A wheel drive reduces its motor's speed in two steps. Design the large gear of the first step.

- Pinion: module 1, 14 teeth, 20°, profile shift +0.3, 18 mm wide, running at 3,000 rpm. The shafts lie 63 mm apart.
- Ratio: 8:1. Torque on this gear: 12.8 N m lasting, 25.6 N m peak, in both directions.
- Shaft: a seat 18.03 mm across, with a key 6 × 6 × 14 mm sunk 3.5 mm. A shoulder, 24 mm across, stands 16 mm from the gearbox lid.
- Room: the lid's face is at 0 and the next gear's teeth begin at 22 mm. The case leaves a radius of about 74 mm.
- It runs in grease, from −20 °C up. The direction reverses often, so it must not work loose.
- 800 a year, four in each machine.

8 × 14 gives 112 teeth, and a profile shift of −0.3 keeps the 63 mm centre distance. The tips are then 113.4 mm across. The gear is 14 mm wide and ends at the shaft's shoulder, which leaves 2 mm to the lid.

The peak tooth force is 25.6/0.056 = 457 N. The small pinion makes the contact stress high: 190 × 2.5 × √(457/(14 × 14) × 9/8) ≈ 770 MPa. That calls for hard flanks, so the gear is hobbed in 16MnCr5 and case-hardened. The teeth are thinned by 0.1 mm of backlash, to allow for movement in the quench.

The bore is ground to 18 mm after hardening and shrunk on the 18.03 mm seat, so reversing can't rock it; the key is the second hold. Six 24 mm holes take out about 0.3 kg. They leave 9 mm between holes and 9 mm under the teeth, and the keyway lies between two of them.

The part in CadQuery (millimetres):

```python
"""Lay gear."""

from math import acos, cos, degrees, pi, radians, sin, tan
import cadquery as cq

LEAD = 0.5  # lead-in chamfer
FAST = dict(module=1, pinion=14, wheel=112, backlash=0.1)  # off each gear's teeth, with room for what the quench moves them
SHIFT = 0.3  # plus on the pinions, minus on the wheels
GEAR_HOLES = 6
LAY_SEAT_D = 18
LAY_GEAR_Z = 2
LAY_GEAR_W = 14
LAY_HOLE_D = 24
LAY_HOLE_CIRCLE = 66
KEYS = {"Gear key": (8, 7, 28, 4, 3.3), "Hub key": (8, 7, 36, 4, 3.3), "Lay key": (6, 6, 14, 3.5, 2.8)}  # DIN 6885: width, height, length, depth in shaft and hub


def polar(r, angle):
    return cq.Vector(r * cos(radians(angle)), r * sin(radians(angle)), 0)


def turned(*profile):
    """The half section through (diameter, z), revolved about z."""
    return cq.Workplane("XZ").polyline([(d / 2, z) for d, z in profile]).close().revolve(360, (0, 0), (0, 1))


def tip_diameter(stage, which):
    return stage["module"] * (stage[which] + 2 + 2 * (SHIFT if which == "pinion" else -SHIFT))


def teeth(stage, which):
    """A spur gear's outline: 20 degree involutes, a tooth on +x."""
    m, z, x = stage["module"], stage[which], SHIFT if which == "pinion" else -SHIFT
    alpha = radians(20)
    base, tip = m * z / 2 * cos(alpha), tip_diameter(stage, which) / 2
    root = tip - 2.25 * m
    half_pitch = (m * (pi / 2 + 2 * x * tan(alpha)) - stage["backlash"]) / (m * z) + tan(alpha) - alpha
    half = lambda r: degrees(half_pitch - tan(acos(min(base / r, 1))) + acos(min(base / r, 1)))
    start = root + 0.3 * m
    flank = [(r, half(r)) for r in (start + (tip - start) * k / 3 for k in range(4))]
    foot = min(half(start) + degrees(0.22 * m / root), 170 / z)
    edges = []
    for at in (k * 360 / z for k in range(z)):
        rise, fall = ([polar(r, at + side * a) for r, a in flank[::-side]] for side in (-1, 1))
        edges += [
            cq.Edge.makeLine(polar(root, at - foot), rise[0]),
            cq.Edge.makeSpline(rise),
            cq.Edge.makeThreePointArc(rise[-1], polar(tip, at), fall[0]),
            cq.Edge.makeSpline(fall),
            cq.Edge.makeLine(fall[-1], polar(root, at + foot)),
            cq.Edge.makeLine(polar(root, at + foot), polar(root, at + 360 / z - foot)),
        ]
    return cq.Wire.assembleEdges(edges)


def keyway(key, bore, length):
    """The broached groove in a hub, on +x."""
    width, _, _, _, depth = KEYS[key]
    return cq.Workplane("XY").box(bore / 2 + depth, width, length, centered=(False, True, False))


def bore_with_lead(d, start, end):
    return turned((0, start), (d + 2 * LEAD, start), (d, start + LEAD), (d, end - LEAD), (d + 2 * LEAD, end), (0, end))


top = LAY_GEAR_Z + LAY_GEAR_W
lightening = (
    cq.Workplane("XY", origin=(0, 0, LAY_GEAR_Z))
    .polarArray(LAY_HOLE_CIRCLE / 2, 180 / GEAR_HOLES, 360, GEAR_HOLES)
    .circle(LAY_HOLE_D / 2)
    .extrude(LAY_GEAR_W)
)
gear = (
    cq.Workplane("XY")
    .add(teeth(FAST, "wheel"))
    .toPending()
    .extrude(LAY_GEAR_W)
    .translate((0, 0, LAY_GEAR_Z))
    .cut(bore_with_lead(LAY_SEAT_D, LAY_GEAR_Z, top))
    .cut(keyway("Lay key", LAY_SEAT_D, top))
    .cut(lightening)
)

result = gear
```
